This rear half closes the tilting camera head of a small drone, 200,000 a year. Coordinates start at the middle of the tilt axis, with x left and z up, and the joint with the front half is the vertical plane through that axis. The front half has two screw bosses at (-5.1, 5.4) and (0, -10.7), with 1.1 mm pilot holes, ending in stubs 3.1 across that stand 0.7 into this half. Both halves together turn through 90° in bearings 4.75 across, in walls at x = ±17.6 to ±18.7, and hold a hooked 0.8 mm drive wire on the left, 5.5 above the axis. Beyond each wall a sponge, at x = ±18.9 to ±20.9, presses on the trunnion from above and brakes the head. The camera's ribbon leaves to the rear, centred near (3.2, 4.4), and the plug on its end, 8.5 x 4.5 x 1.4, must be threaded out during assembly. Behind the axis there is 16 of room.

The ribbon arrives with its plug already on, so the rear wall has a slot of 9.5 x 2.0 mm, through which the 8.5 x 1.4 mm plug passes end on.

Like any piece that must share a bearing with its partner, this half depends on registration. Pockets of 3.2 mm take the front half's 3.1 mm stubs. These are only 16.9 mm apart, so their 0.1 mm of play lets the two halves of a 4.6 mm trunnion step by up to 0.13 mm in its bearing. At 4.73 mm across it still turns there, with 0.02 mm to spare, but at the drive wire the step can reach 0.1 mm, which leaves 0.75 mm of the hole for a 0.8 mm wire. The screws must therefore be driven with both halves of each trunnion pressed down on a level rest, which brings them flush. Half of the wire's 0.85 mm hole is in the joint face, and closing the head traps the hook.

It is moulded in ABS with 1.1 mm walls, drawn straight back from the joint. The screws enter from behind through wells in 4.9 mm bosses. Their heads bear 1.8 mm behind the joint on 1.1 mm of plastic, so a 4 mm screw has 2.9 mm of thread in the front half. The piece reaches 7.5 mm back when level and 15.4 mm at most as it tilts, inside the 16 mm of room.

CAD program (CadQuery, mm):

```python
"""Gimbal back."""

import math
import cadquery as cq

WALL = 1.1
DRAFT = 0.8
DOWEL_D, DOWEL_H, DOWEL_PLAY = 3.1, 0.7, 0.1  # the end of a screw boss that stands in the other half's boss
CLEAR = 1.6
SINK = 3.1
TRUNNION_D = 4.6
TRUNNION_X = 21
RIBBON_PLUG = (8.5, 4.5, 1.4)
HEAD_Z, HEAD_W, HEAD_H, HEAD_Y = 5.4, 21.4, 17, (-12, 6.5)
LENS_X = 1.7
WHEEL_R, WHEEL_X = 7.5, (12.8, 17.3)
ROLL_D, ROLL_Z, YOKE_Z, YOKE_T = 10.4, -14.7, (-13.9, -10.1), 9.6
GIMBAL_SCREWS = [(-5.1, HEAD_Z), (0, -10.7)]
CRANK = 5.5
ROD_D = 0.8
ROD_PLAY = 0.05


def lean(height, draft=DRAFT):
    return abs(height) * math.tan(math.radians(draft))


def rect(x0, x1, y0, y1, r=0):
    return [(x0, y0, r), (x1, y0, r), (x1, y1, r), (x0, y1, r)]


def centred(x, y, w, h, r=0):
    return rect(x - w / 2, x + w / 2, y - h / 2, y + h / 2, r)


def across(half):
    """A whole outline from its +x half."""
    return half + [(-p[0], *p[1:]) for p in reversed(half)]


def corners(points, grow):
    """The polygon (x, y, corner radius) moved out by grow; each corner is a point, or the three points of its arc."""
    spots = [cq.Vector(p[0], p[1]) for p in points]
    found = []
    for k, spot in enumerate(spots):
        a = (spot - spots[k - 1]).normalized()
        b = (spots[(k + 1) % len(spots)] - spot).normalized()
        na, nb = cq.Vector(a.y, -a.x), cq.Vector(b.y, -b.x)
        mitre = (na + nb) * (1 / (1 + na.dot(nb)))
        radius = points[k][2] if len(points[k]) == 3 else 0
        if radius:
            centre = spot - mitre * radius
            corner = [centre + n * (radius + grow) for n in (na, mitre.normalized(), nb)]
        else:
            corner = [spot + mitre * grow]
        found.append([(p.x, p.y) for p in corner])
    return found


def section(points, height, grow):
    """The outline's wire at a height toward the nose."""
    ring = corners(points, grow)
    path = cq.Workplane("XZ", origin=(0, -height, 0)).moveTo(*ring[-1][-1])
    for corner in ring:
        path = path.lineTo(*corner[0])
        if len(corner) == 3:
            path = path.threePointArc(corner[1], corner[2])
    return path.close().val()


def prism(outline, *levels):
    """An extrusion whose outline stands out by grow at each (height, grow): drafts and chamfers."""
    wires = [section(outline, height, grow) for height, grow in levels]
    return cq.Workplane(obj=cq.Solid.makeLoft(wires, True))


HEAD = centred(0, HEAD_Z, HEAD_W, HEAD_H, 4.4)
YOKE = across([(14.9, YOKE_Z[0], 0.8), (15.4, -6), (15.4, -2), (12.65, -2), (12.3, -6.9), (9.3, YOKE_Z[1])])


def two_ways(outline, depth, edge=0.0):
    """Drafted both ways from the gimbal's seam, with a chamfer at each end."""
    half = [(depth - edge, -lean(depth - edge, 1))]
    if edge:
        half.append((depth, -lean(depth, 1) - edge))
    return prism(outline, *[(-h, g) for h, g in half[::-1]], (0, 0), *half)


def head(inset):
    front, back = -HEAD_Y[0] - inset, inset - HEAD_Y[1]
    return prism(
        HEAD,
        (back, -1.9 - 0.6 * inset),
        (back + 2, -inset - 0.1),
        (0, -inset),
        (6, -inset - 0.15),
        (front - 0.5, -inset - 1.1),
        (front, -inset - 1.5),
    )


def wheels(inset):
    """The round mock motor at each end of the tilt axis."""
    x0, x1, r = WHEEL_X[0] + inset, WHEEL_X[1] - inset, WHEEL_R - inset
    groove = [] if inset else [(15.1, r), (15.15, r - 0.3), (15.55, r - 0.3), (15.6, r)]
    profile = [
        (x0, 0), (x0, 1), (x0 + 0.12, r - 0.3), (x0 + 0.4, r),
        *groove,
        (x1 - 0.4, r), (x1 - 0.12, r - 0.3), (x1, 1), (x1, 0),
    ]
    return (
        cq.Workplane("XY")
        .polyline(profile)
        .close()
        .revolve(360, (0, 0, 0), (1, 0, 0))
        .mirror("YZ", union=True)
    )


def roll_motor(inset):
    r, z0 = ROLL_D / 2 - inset, ROLL_Z + inset
    if inset:
        neck = [(r - 0.7, -1)]
    else:
        neck = [(r - 0.7, -6.4), (r - 0.4, -6.3), (r - 0.4, -1)]
    profile = [
        (0, z0), (1, z0), (r - 0.3, z0 + 0.12), (r, z0 + 0.4),
        (r, -6.9 - inset), (r - 0.7, -6.8 - inset),
        *neck,
        (0, -1),
    ]
    return cq.Workplane("XZ").polyline(profile).close().revolve(360, (0, 0, 0), (0, 1, 0))


def gimbal_room():
    low, high = YOKE_Z[0] + 1.15, YOKE_Z[1] - 1.15
    web = [(-11.8, -7.9), (-9.4, low + 0.65), (-3, low + 0.65), (-3, 0), (-11.8, 0)]
    yoke = [(3, low), (13.7, low), (13.9, -9.4), (12.2, -8.8), (9.8, high), (3, high)]
    return (
        head(WALL)
        .union(roll_motor(WALL))
        .union(wheels(WALL))
        .union(two_ways(web, 3.9 - WALL))
        .union(two_ways(yoke, 4.5 - WALL))
    )


def rod_eye():
    """The crank: a hole for the tilt rod in the left wheel"""
    return (
        cq.Workplane("YZ", origin=(WHEEL_X[0] - 0.5, 0, CRANK))
        .circle((ROD_D + ROD_PLAY) / 2)
        .extrude(2.1)
    )


def gimbal():
    """Camera head, mock roll motor, yoke and trunnions as one hollow body."""
    trunnions = (
        cq.Workplane("YZ", origin=(WHEEL_X[1] - 0.5, 0, 0))
        .circle(TRUNNION_D / 2)
        .extrude(TRUNNION_X - WHEEL_X[1] + 0.5)
        .mirror("YZ", union=True)
    )
    return (
        head(0)
        .union(roll_motor(0))
        .union(two_ways(YOKE, YOKE_T / 2, edge=0.4))
        .union(two_ways(rect(-13.4, -3, YOKE_Z[1] - 0.8, 4.2), 3.9))
        .union(wheels(0))
        .union(trunnions)
        .cut(gimbal_room())
        .cut(rod_eye())
    )


def ahead():
    return cq.Workplane("XY").box(60, 30, 60).translate((0, -15, 0))


def ribbon_slot():
    """The ribbon's plug passes through it."""
    return (
        cq.Workplane("XZ", origin=(LENS_X + 1.5, 8, HEAD_Z - 1))
        .rect(RIBBON_PLUG[0] + 1, RIBBON_PLUG[2] + 0.6)
        .extrude(4)
        .edges("|Y")
        .fillet(0.4)
    )


def turned(profile, x, z):
    """A revolve of (radius, y) about the screw axis at x, z."""
    return (
        cq.Workplane("XY", origin=(x, 0, z))
        .polyline(profile)
        .close()
        .revolve(360, (0, 0, 0), (0, 1, 0))
    )


def screw_boss(x, z, end):
    r = (SINK + 1.8) / 2
    return turned([(0, 0), (r, 0), (r + lean(end, 0.6), end), (0, end)], x, z)


def screw_way(x, z):
    """Counterbore from outside down to the face under the head, the clearance hole, and the dowel's seat."""
    outside, under_head = 8, WALL + DOWEL_H
    seat = (DOWEL_D + DOWEL_PLAY) / 2
    profile = [
        (0, outside),
        (SINK / 2 + lean(outside - under_head), outside),
        (SINK / 2, under_head),
        (CLEAR / 2, under_head),
        (CLEAR / 2, DOWEL_H),
        (seat, DOWEL_H),
        (seat, -0.1),
        (0, -0.1),
    ]
    return turned(profile, x, z)


back = gimbal().cut(ahead())
for (x, z), end in zip(GIMBAL_SCREWS, (5.7, 4.2)):
    back = back.union(screw_boss(x, z, end))
back = back.cut(ribbon_slot())
for x, z in GIMBAL_SCREWS:
    back = back.cut(screw_way(x, z))

result = back
```
